- Holds a 5 kg steel junction box beside the slewing gear case of a water monitor, and turns with it.
- Datum: midway between two M5 threads, 30 mm apart on a level line in a vertical face of the gear case. They are 10 mm deep.
- The box's floor is level, 89 mm above the datum. It has two M6 threads, 50 mm apart on a level line parallel to the first; their midpoint lies 65 mm to one side and 37 mm out from the face. The box's middle lies 75 mm to that side and 22 mm out.
- Five cable glands hang from the floor, on the gear case's side of the face. Their corners can come within 3.5 mm of its plane.
- The slew motor's gearhead is screwed to the gear case's end on the box's side, 48 to 108 mm from the datum. It reaches 27 mm above and below the datum, and its flat side lies 0.3 mm behind the face's plane.
- Vibration from tracks, spray, heat from fires.
- 60 a year.

The two screw pairs lie in planes at right angles, so one bend joins them. I cut the bracket from 5 mm S235 and fold it once on a 6 mm inner radius.

The upright lies flat on the gear case, and the shelf points away from it, under the box. That keeps the whole bracket clear of the glands, which hang on the other side of the face's plane. The slanting part of the upright passes the slew motor's gearhead with only 0.3 mm to spare, so its back must be flat and free of burrs there.

The shelf is 95 mm wide to take the box's screws. The upright starts at that width and slants across to a 64 mm foot at the gear case, which makes up the 65 mm of sideways offset in the same blank.

The box hangs about 75 mm to the side of the lower screws: 5 × 9.81 × 0.075 = 3.7 N m, or some 123 N up on one and down on the other at their 30 mm spacing. Each also carries half the box's 49 N, so the screw nearer the box bears some 147 N and the other 98 N, standing still. Tumbling breaks the cut edges before painting.

The part in OpenSCAD (millimetres):

```openscad
// Box bracket. From the slew gear case's lug to the junction box's floor.
//
// The origin is the robot's, and z is up. The brief's datum lies at (-30, -254, 768.6);
// +y points out of the gear case's face, and the box lies toward -x.

$fn = 96;
eps = 0.01;

CLEAR_M5 = 5.5;
SLEW_Y = -360;
ELEV_Z = 770;
RISER_R = 90;
LOOP_R = 100;
LOOP_LEAN = 42;
CASE_AT = 40;
CASE_T = 40;
CASE_LUG = 106;
LOOP_Z = ELEV_Z + 2 * LOOP_R * cos(LOOP_LEAN);
SLEW_Z = LOOP_Z - RISER_R;
LUG_SCREWS = [15, 45];
BOX_AT = [-105, -232, 858];
BRACKET_T = 5;
BRACKET_R = 6;
BOX_SCREWS = [[-15, 15], [35, 15]];

CASE_MID = CASE_AT + CASE_T / 2;

y = SLEW_Y + CASE_LUG + BRACKET_T;
low = SLEW_Z - CASE_MID - 16;
high = BOX_AT[2] - BRACKET_T;
knee = [BOX_AT[0] - 35, BOX_AT[0] + 60];
right = -2;
flange_end = y + 52;

// Arc about the bend's axis, as [y, z] points
function bend(r, from, to, steps = $fn / 4) = [
    for (i = [0 : steps])
        let (a = from + (to - from) * i / steps)
        [y + BRACKET_R + r * cos(a), high - BRACKET_R + r * sin(a)]
];

// The folded sheet, seen along x
module section() {
    polygon(concat(
        [[flange_end, high], [flange_end, high + BRACKET_T]],
        bend(BRACKET_R + BRACKET_T, 90, 180),
        [[y - BRACKET_T, low - eps], [y, low - eps]],
        bend(BRACKET_R, 180, 90)
    ));
}

// The upright's outline, seen along y; it runs on past the top of the flange
module upright() {
    polygon([
        [knee[0], high + BRACKET_T + 1],
        [knee[1], high + BRACKET_T + 1],
        [knee[1], high - 28],
        [right, low + 32],
        [right, low],
        [-66, low],
        [knee[0], high - 28]
    ]);
}

module sheet() {
    intersection() {
        translate([knee[0] - 1, 0, 0])
            rotate([90, 0, 90])
                linear_extrude(right - knee[0] + 2)
                    section();
        translate([0, flange_end + 1, 0])
            rotate([90, 0, 0])
                linear_extrude(flange_end - y + BRACKET_T + 2)
                    upright();
    }
}

difference() {
    sheet();

    for (x = LUG_SCREWS)
        translate([-x, y, SLEW_Z - CASE_MID])
            rotate([90, 0, 0])
                cylinder(d = CLEAR_M5, h = 20, center = true);

    for (p = BOX_SCREWS)
        translate([BOX_AT[0] + p[0], BOX_AT[1] + p[1], high])
            cylinder(d = 7, h = 20, center = true);
}
```
